- Top or bottom chord of a floor beam in the bolted steel stand of a moving simulator dome.
- Lengths are measured from the splice face at the beam's inner end.
- An upright web, 8 mm thick and 250 mm high, runs along the chord's middle from 20 to 2,050 mm. A splice plate 20 mm thick and 200 mm wide fills the first 20 mm.
- Web stiffeners reach 70 mm out from the web at 640 and 1,750 mm. Floor plates, 200 mm along the beam and 300 mm across, lie under the lower chord at the same places.
- A cross beam 100 mm wide meets the web at 640 mm.
- Load: about 4 kN, up or down, at the outer floor plate when the dome accelerates.
- Dry hall.
- 16 a year.

The load is small: 4 kN × 1.11 m between cross beam and outer floor plate is 4.4 kN m. Over the 260 mm between chord centres that is 17 kN, or 11 MPa in a section of 160 × 10 mm. So the neighbours set the width, not strength. At 160 mm the chord stands 76 mm out from the web, covers the 70 mm stiffeners and leaves 6 mm at their ends.

It is a plain strip of S355, 2,050 mm long, cut by laser from 10 mm plate. One shape serves top and bottom, left and right, because it has no holes: everything that meets it is welded. The edges round both faces are broken by 0.5 mm with a grinder, since a piece this long does not go into a tumbler and paint thins on a sharp edge. The four upright edges at the corners are broken by 0.5 mm too: left sharp, each would be 9 mm of thin paint.

The model, in CadQuery:

```python
"""Beam flange, the chord of the brief.

The origin is at the middle of its underside, with x along the beam; the splice face, from which the brief measures, is at x = -1025.
"""

import cadquery as cq

EDGE_BREAK = 0.5
STAND_L = 6600
FLANGE_W = 160
FLANGE_T = 10
CENTRE_L = 2500
BEAM_L = (STAND_L - CENTRE_L) / 2
length = BEAM_L
width = FLANGE_W
thick = FLANGE_T

plate = (
    cq.Workplane("XY")
    .box(length, width, thick, centered=(True, True, False))
    .edges()
    .chamfer(EDGE_BREAK)  # the upright ones at the corners too
)

result = plate
```
